The moving chin of a white, life-size robot face. Sizes in mm from the middle of its hinge line. Left and right are the viewer's.

The mouth opening is 50 wide, with its top edge 3 below the hinge. The face's skin lies 64 ahead there and curves down to the chin, 43 below and 51 ahead. The jaw fills this opening when shut and swings down 20°.

On the right, a servo's round metal horn, 20 across, has its face 27.5 out, with four M3 threads on a 14 circle and a 5.6 screw head in the middle. On the left, a fixed 5 mm pin runs from 26 to 32 out, inside a 5 × 10 × 4 ball bearing. A dark sheet 51 wide stands upright behind the mouth, 19 to 21 ahead of the hinge. From 19 below the hinge downward, a round neck 112 across stands behind the chin, with its front 21 ahead.

A thumb may push the chin straight back with 50 N. Twenty a year, for indoor use.

The chin continues the face's skin, so it is sintered in white PA12. It is built on its side, which makes the layers run along the two arms that carry the load.

The chin is hollow, with a 2.5 mm front and 3.6 mm cheeks. At 48.8 mm wide it leaves 0.6 mm a side in the opening, and its top edge stops 1 mm under the upper lip. The chin's back edge lies 41 mm ahead of the hinge, so that it still clears the neck by 2.8 mm when fully open.

Behind the mouth the arms step outward to 26.5 mm, which passes the dark sheet by 1 mm. They are 6 mm thick and about 9.5 mm deep at the slimmest. The bearing can't resist turning, so the right arm alone does: a push at mid chin bends it most when the jaw is fully open and mid chin lies 43 mm below the hinge, to about 50 × 43 / 90 = 24 MPa if the servo holds. That is half of nylon's strength.

The right arm has a pocket 1 mm deep, open at the back, so the horn slides in before its four screws go home. The left arm's bearing seat is reamed to 9.95 mm for a press fit.

The part in FreeCAD (millimetres):

```python
"""Jaw. Drawn shut."""

import math

import FreeCAD as App
import Part
from FreeCAD import Vector

WALL = 2.5
UNIT_PLAY = 0.25  # a side, round a bought unit
LEAD_IN = 0.4
CLEAR = {2: 2.4, 3: 3.4, 4: 4.5}  # clearance holes, by screw
CROWN_Y, CROWN_Z = -32, 312  # the very top
HEAD_ROWS = [
    (62, 19, -86, -74, -55, 3),
    (65, 29, -93, -69, -35, 3),
    (71, 36, -96, -64, -12, 3),
    (86, 46, -98, -57, 28, 2.9),
    (102, 56, -99, -52, 54, 2.7),
    (121, 67, -100, -47, 69, 2.4),
    (140, 76, -100, -45, 79, 2.3),
    (157, 83, -100, -44, 85, 2.2),
    (175, 84.5, -100, -44, 88, 2.2),
    (210, 85.5, -100, -44, 90, 2.3),
    (245, 84, -98, -42, 86, 2.3),
    (266, 80.5, -93, -40, 77, 2.2),
    (279, 75, -88, -38, 66, 2.2),
    *[(CROWN_Z - 19 * f * f, 59.5 * f, CROWN_Y - 46 * f, CROWN_Y - 4 * f, CROWN_Y + 78 * f, 2.2) for f in (1, 0.8, 0.6, 0.4, 0.25, 0.12, 0.05)],  # a parabolic cap
]
BACK_FULLNESS = 2.6  # exponent of the outline's back half
LOWER_SEAM = 121
LOWER_LIP = [(0, 5.5, 8.5), (5, 5.4, 8.3), (10, 5, 7.6), (15, 4.4, 6.4), (20, 3.3, 4.6), (26, 0.6, 1.5)]
LIP_SUNK = 1  # a lip's centre line lies this far under the skin
JAW_Y, JAW_Z = -35, 105  # its hinge
JAW_W, JAW_TOP, JAW_BACK, JAW_CHEEK = 48.8, 101, -76, 3.6
ARM_X, ARM_T, HUB_R = 26.5, 6, 12.5
DISC_D, DISC_SCREW_R, DISC_SUNK = 20, 7, 1  # the jaw servo's round horn
BEARING_D = 10
BEARING_SEAT, BEARING_X = BEARING_D - 0.05, ARM_X + 1
X_AXIS = Vector(1, 0, 0)


def block(x, y, z):
    """A box between two values on each axis."""
    return Part.makeBox(x[1] - x[0], y[1] - y[0], z[1] - z[0], Vector(x[0], y[0], z[0]))


def bores(mouths, inward, d, depth, lead_in=LEAD_IN):
    """Flat-bottomed holes, each with a chamfered mouth."""
    tools = []
    for mouth in mouths:
        tools.append(Part.makeCylinder(d / 2, depth, mouth, inward))
        if lead_in:
            tools.append(Part.makeCone(d / 2 + lead_in, d / 2, lead_in, mouth, inward))
    return tools


def even(rows, count):
    """Rows at even steps along the profile, on curves that never overshoot the given ones."""
    steps = [math.hypot(b[0] - a[0], b[1] - a[1]) for a, b in zip(rows, rows[1:])]
    rates = [[(v - u) / h for u, v in zip(a, b)] for a, b, h in zip(rows, rows[1:], steps)]
    slopes = [rates[0], *([2 * p * q / (p + q) if p * q > 0 else 0 for p, q in zip(a, b)] for a, b in zip(rates, rates[1:])), rates[-1]]
    out = []
    for i in range(count):
        s, k = i * sum(steps) / (count - 1), 0
        while k < len(steps) - 1 and s > steps[k]:
            s, k = s - steps[k], k + 1
        t, h = s / steps[k], steps[k]
        out.append([(1 + 2 * t) * (1 - t) ** 2 * a + t * (1 - t) ** 2 * h * p + t * t * (3 - 2 * t) * b + t * t * (t - 1) * h * q
                    for a, b, p, q in zip(rows[k], rows[k + 1], slopes[k], slopes[k + 1])])
    return out


def row_at(z):
    return (z, *min(even(HEAD_ROWS, 3000), key=lambda row: abs(row[0] - z))[1:])


def face_y(x, z):
    """Where the front of the skull lies."""
    _, half, front, widest, _, power = row_at(z)
    return widest - (widest - front) * (1 - abs(x / half) ** power) ** (1 / power)


def section(row, inset=0, rise=0):
    """A level outline of the skull: two half superellipses that meet on the widest line."""
    z, half, front, widest, back, fullness = row
    points = []
    for k in range(32):
        across, along = -math.sin(k * math.pi / 16), math.cos(k * math.pi / 16)
        depth, power = (back - widest, BACK_FULLNESS) if along > 0 else (widest - front, fullness)
        reach = (abs(across) ** power + abs(along) ** power) ** (-1 / power)
        points.append(Vector((half - inset) * across * reach, widest + (depth - inset) * along * reach, z + rise))
    curve = Part.BSplineCurve()
    curve.interpolate(Points=points, PeriodicFlag=True, Parameters=[float(k) for k in range(33)])
    return Part.Wire(curve.toShape())


def skull(depth=0):
    """The solid head, or what lies deeper than depth under its skin."""
    rows, sections = even(HEAD_ROWS, 34), []
    for k, row in enumerate(rows):
        below, above = rows[max(k - 1, 0)], rows[min(k + 1, len(rows) - 1)]
        lean = math.atan2(above[1] - below[1], above[0] - below[0])
        sections.append(section(row, depth * math.cos(lean), depth * math.sin(lean)))
    return Part.makeLoft(sections, True, False, False, 8)


def lip(rows, z):
    """A spindle that lies along the face; the mouth cuts half of it away."""
    sections = []
    for x, half_depth, half_h in [(-x, *rest) for x, *rest in rows[:0:-1]] + rows:
        centre = Vector(x, face_y(x, z) + LIP_SUNK, z)
        ellipse = Part.Ellipse(centre + Vector(0, 0, half_h), centre - Vector(0, half_depth, 0), centre)
        sections.append(Part.Wire(ellipse.toShape()))
    return Part.makeLoft(sections, True, False, False, 8)


half, inner, outer = JAW_W / 2, JAW_W / 2 - JAW_CHEEK, ARM_X + ARM_T
root, knee = JAW_BACK - 8, JAW_Y - 23

hollow = skull(WALL).common(block((-inner, inner), (-120, 0), (0, LOWER_SEAM)))

side = [(root, JAW_TOP), (root, JAW_TOP - 14), (JAW_BACK, JAW_TOP - 14), (knee, JAW_Z - 7), (JAW_Y, JAW_Z - 7), (JAW_Y, JAW_Z + 10),
        (knee, JAW_Z + 4), (JAW_BACK + 4, JAW_TOP)]
arm = Part.Face(Part.makePolygon([Vector(0, y, z) for y, z in side + side[:1]])).extrude(Vector(outer + 1, 0, 0))
hub = Part.makeCylinder(HUB_R, outer + 1, Vector(0, JAW_Y, JAW_Z), X_AXIS)
hub.rotate(Vector(0, JAW_Y, JAW_Z), X_AXIS, 90)  # its seam goes inside the arm
arm = arm.fuse(hub).removeSplitter()
# each arm cranks outward behind the mouth
plan = [(inner, root), (half, root), (outer, root + 10), (outer, 0), (ARM_X, 0), (ARM_X, JAW_BACK + 6), (inner, JAW_BACK)]
arm = arm.common(Part.Face(Part.makePolygon([Vector(x, y, 0) for x, y in plan + plan[:1]])).extrude(Vector(0, 0, LOWER_SEAM)))

jaw = skull().fuse(lip(LOWER_LIP, JAW_TOP - 0.5))
jaw = jaw.common(block((-half, half), (-120, JAW_BACK), (0, JAW_TOP)))
jaw = jaw.cut(hollow)
jaw = jaw.fuse([arm, arm.mirror(Vector(0, 0, 0), X_AXIS)]).removeSplitter()

left, right = Vector(-outer, JAW_Y, JAW_Z), Vector(outer, JAW_Y, JAW_Z)
cuts = bores([left], X_AXIS, BEARING_SEAT, outer - BEARING_X)  # seat of the MR105 bearing
cuts += bores([left], X_AXIS, BEARING_D - 1.5, ARM_T, 0)
cuts += bores([right], -X_AXIS, 6.5, ARM_T, 0)  # way of the horn's screw
# the round horn slides into this pocket from behind
pocket_r = DISC_D / 2 + UNIT_PLAY
cuts.append(Part.makeCylinder(pocket_r, DISC_SUNK, Vector(ARM_X, JAW_Y, JAW_Z), X_AXIS))
cuts.append(block((ARM_X, ARM_X + DISC_SUNK), (JAW_Y, JAW_Y + 2 * HUB_R), (JAW_Z - pocket_r, JAW_Z + pocket_r)))
for k in range(4):
    angle = k * math.pi / 2
    place = Vector(ARM_X, JAW_Y + DISC_SCREW_R * math.cos(angle), JAW_Z + DISC_SCREW_R * math.sin(angle))
    cuts.append(Part.makeCylinder(CLEAR[3] / 2, ARM_T, place, X_AXIS))
for tool in cuts:
    jaw = jaw.cut(tool)

result = jaw.removeSplitter()
Part.show(result)
```
